At a robot's elbow the customer plugs in his gripper's wires and air, and this bracket holds the two outlets and the end of the cable harness. It mounts on an upright pad with two M6 threads, 32 mm apart, one above the other; take their midpoint as zero. The outlets face up, 50 mm out from the pad and about 80 mm above zero. One is an M20 panel socket 6 mm to the rear, the other an M14 air fitting 38 mm to the rear, both with nuts below.

The harness runs upright and is clamped by a saddle with two M5 screws 72 mm apart, its middle 138 mm to the rear and 24 mm up, on the side away from the pad. A motor's leads pass about 25 mm behind it, so nuts there would be awkward to hold. Allow for a careless 200 N pull on either. It rides on a moving arm indoors; 500 a year.

Both faces can come from one sheet with one fold, so the bracket is laser-cut S355, bent once and painted. The upright leg bolts to the pad, and the top folds outward into a shelf 70 mm wide for the two outlets, with holes of 20.5 and 14.5 mm.

A tongue 36 mm wide reaches back to the harness saddle. It tapers out of the main plate, since the bending grows toward the pad. A 200 N pull at the saddle, 138 mm away, gives about 80 MPa across the mounting holes.

The sheet is 5 mm thick. Strength alone would allow 3 mm, but that would bend 4.6 times as far and shake with the arm. The thickness also gives the M5 saddle screws a full diameter of thread in the plate itself, so no nuts are needed behind.

CAD program (CadQuery, mm):

```python
"""User bracket. x runs up, y to the front and z out from the pad; the brief's zero, midway between the M6 threads, is at (-68, 128, 0)."""

import math
import cadquery as cq


def polar(radius, angle):
    return radius * math.cos(math.radians(angle)), radius * math.sin(math.radians(angle))


CLEAR = {3: 3.4, 4: 4.5, 5: 5.5, 6: 6.6, 8: 9, 10: 11, 12: 13.5, 16: 17.5, 20: 22}

SADDLE_PITCH = 72
SADDLE_SPOTS = (0, SADDLE_PITCH / 2), (0, -SADDLE_PITCH / 2)
CASING_USER = (128, -318), (128, -350)
BRACKET_T, BRACKET_R = 5, 8

USER_CLAMP = (-44, -10)
USER_FOLD = 402
OUTLINE = (0, 142), (-98, 142), (-98, 72), (-62, 20), (-62, -56), (-26, -56), (-26, 72), (0, 72)
LEG = 60

y0, y1 = 72, 142
fold = BRACKET_T + BRACKET_R
outer, inner = polar(fold, -45), polar(BRACKET_R, -45)

plate = cq.Workplane("XY").polyline(OUTLINE).close().extrude(BRACKET_T)

# The bend and the leg that stands up from it
leg = (
    cq.Workplane("XZ", origin=(0, y1, 0))
    .moveTo(0, 0)
    .threePointArc((outer[0], fold + outer[1]), (fold, fold))
    .lineTo(fold, fold + LEG)
    .lineTo(BRACKET_R, fold + LEG)
    .lineTo(BRACKET_R, fold)
    .threePointArc((inner[0], fold + inner[1]), (0, BRACKET_T))
    .close()
    .extrude(y1 - y0)
)

casing_holes = (
    cq.Workplane("XY")
    .pushPoints([(-y - USER_FOLD, x) for x, y in CASING_USER])
    .circle(CLEAR[6] / 2)
    .extrude(BRACKET_T)
)
saddle_holes = (
    cq.Workplane("XY")
    .pushPoints([(USER_CLAMP[0] + x, USER_CLAMP[1] + y) for x, y in SADDLE_SPOTS])
    .circle(5 / 2)
    .extrude(BRACKET_T)
)
leg_holes = (
    cq.Workplane("YZ", origin=(BRACKET_R, 0, 0))
    .moveTo(122, fold + 37)
    .circle(20.5 / 2)
    .moveTo(90, fold + 37)
    .circle(14.5 / 2)
    .extrude(BRACKET_T)
)

result = plate.union(leg).cut(casing_holes).cut(saddle_holes).cut(leg_holes)
```
